This piece fixes a robot arm's foot to a workshop bench. The bench has slots for M8 cap screws at 45 mm pitch, and the piece may cover 260 x 260 mm of it. The foot is 190 mm across, with four 8.5 mm holes on a 170 mm circle at 45° to the slots, and two seats for 8 mm pins on the same circle, at 0° and 180°, each 10 mm deep. Its M8 x 40 screws pass 24.6 mm of foot and washer. Nothing may stand out underneath, and the bench screws' heads must lie below the surface around the foot. The stretched arm tilts the foot with up to 330 N m in use, and with up to 775 N m in a hard stop, before its brake slips. Coolant splashes are usual. 4,000 are needed a year.

The foot's screws decide the height. They reach 40 - 24.6 = 15.4 mm into this piece, so a plain 12 mm plate would let them stand out underneath. A round pad, 192 mm across and 9 mm high, makes 21 mm there, and the plate around it stays at 12.

It is milled from 6061-T6 plate and powder coated. The coat, 0.06 to 0.1 mm thick, would choke the threads and dowel holes and creep under clamped faces, so all holes with their counterbores, the pad's top and the underside are masked. The outline is 230 mm square. The bench holes stand 180 mm apart, four slot pitches, which puts them outside the pad. Their counterbores are 8.2 mm deep for heads 8 mm high. That leaves a 3.8 mm floor; in a hard stop the worst screw pulls 775/(2 x 0.127) = 3.1 kN, or about 20 MPa of shear round its head.

The M8 threads and the two dowel holes go right through. The dowel holes are 0.03 mm under size, so the pins stay in the plate when the arm is lifted off. Edges are broken by 0.4 mm, and the pad's by 1 mm.

The model, in CadQuery:

```python
"""Adapter plate."""

import math
import cadquery as cq

PIN_FIT = 0.015  # a side: a dowel is this tight in one piece and this loose in the other
BOLT_R = 85
BOLT_ANGLES = (45, 135, 225, 315)
DOWEL = 8
DOWEL_ANGLES = (0, 180)
ADAPTER, ADAPTER_THICK, ADAPTER_PAD_R, ADAPTER_PAD, ADAPTER_HOLES, ADAPTER_SINK = 230, 12, 96, 9, 180, 8.2
ADAPTER_CORNER, ADAPTER_EDGE, BENCH_HOLE, BENCH_SINK = 3, 0.4, 9, 15
FOOT_Z = ADAPTER_THICK + ADAPTER_PAD


def polar(r, angle):
    return (r * math.cos(math.radians(angle)), r * math.sin(math.radians(angle)))


pad = cq.Workplane("XY").circle(ADAPTER_PAD_R).extrude(FOOT_Z).faces(">Z").edges().chamfer(1)

plate = (
    cq.Workplane("XY")
    .rect(ADAPTER, ADAPTER)
    .extrude(ADAPTER_THICK)
    .edges("|Z")
    .fillet(ADAPTER_CORNER)
    .faces(">Z")
    .workplane()
    .rarray(ADAPTER_HOLES, ADAPTER_HOLES, 2, 2)  # M8, on the bench's 45 slots
    .cboreHole(BENCH_HOLE, BENCH_SINK, ADAPTER_SINK)
    .faces(">Z")
    .edges()
    .chamfer(ADAPTER_EDGE)
    .union(pad)
    .faces(">Z")
    .workplane(origin=(0, 0, FOOT_Z))
    .pushPoints([polar(BOLT_R, a) for a in BOLT_ANGLES])
    .hole(8)
    .pushPoints([polar(BOLT_R, a) for a in DOWEL_ANGLES])
    .hole(DOWEL - 2 * PIN_FIT)
    .faces("<Z")
    .edges()
    .chamfer(ADAPTER_EDGE)
)

result = plate
```
